The robot's tail cover is a folded sheet shell, open toward the deck. This piece closes that opening and lets air through.

Datum: the robot's centre plane and the deck's top. The shell's outer section rises straight at x = ±500 to z = 22.6, slopes in to x = ±383.6 at z = 75, and runs level between. The piece joins the shell all along this line, and its outside should be flush. The deck's sheet, 3 thick, ends just ahead of it, and the joint must be covered to at least 10 below the deck's top.

Air needs at least 4,000 mm² in all. Keep openings at least 15 above the deck, so that standing water stays out, and no wider than 15. It carries no load but its share of the shell's stiffness. Twenty a year, outdoors, painted.

The shell fixes the outline, so what remains is the sheet, the lower edge and the vents. I use 2.3 mm DC01, cut flat and welded onto the shell's front edge, with the seam ground flush. The lower edge reaches 20 below the deck's top, behind the end of the deck's sheet, and hides the joint.

Ten upright slots, 13 × 44 with round ends, give 10 × 536 = 5,360 mm². They start 20 above the deck. At a pitch of 32, each bar between them is 19 wide, so the sheet stays stiff. Five slots lie on each side, from x = 190 to 318, where the front still has its full height. The middle stays closed.

Only the slots' edges are broken, by 0.3 on the outer face. The program draws them sharp, so the order for the part must ask for it. The outline disappears in the weld or behind the deck.

The part in CadQuery (millimetres):

```python
"""Tail front, drawn flat: x runs across from the robot's centre plane, y up from the ground, with the deck's top at y = 925; the outer face looks to +z."""

import cadquery as cq

SKIN = 2.28
SIDES = (-1, 1)
HULL_X = 500
HULL_Y = 1290
DECK_Z = 925
DECK_REAR = 835
BACK_Y = HULL_Y - SKIN
TAIL_SIDE_Z = 872
TAIL_TOP = 1000
TAIL_SLOPE = 0.45
TAIL_RISE = 0.167


def both_ways(points):
    """An outline from its right half."""
    return [*points, *((-x, y) for x, y in reversed(points))]


def tail_z(x, y):
    """The height of the tail's sloping shoulder."""
    return TAIL_SIDE_Z + TAIL_SLOPE * (HULL_X - abs(x)) + TAIL_RISE * (BACK_Y - y)


def tail_x(y, z):
    return HULL_X - (z - tail_z(HULL_X, y)) / TAIL_SLOPE


def make_tail_front():
    plate = (
        cq.Workplane("XY")
        .polyline(both_ways([(HULL_X, DECK_Z - 20), (HULL_X, tail_z(HULL_X, DECK_REAR)), (tail_x(DECK_REAR, TAIL_TOP), TAIL_TOP)]))
        .close()
        .extrude(SKIN)
        .edges("|Z and (not <Y)")
        .fillet(5)
    )
    slots = (
        cq.Workplane("XY")
        .pushPoints([(s * (190 + 32 * k), DECK_Z + 42) for s in SIDES for k in range(5)])
        .slot2D(44, 13, 90)
        .extrude(SKIN)
    )
    return plate.cut(slots)


result = make_tail_front()
```
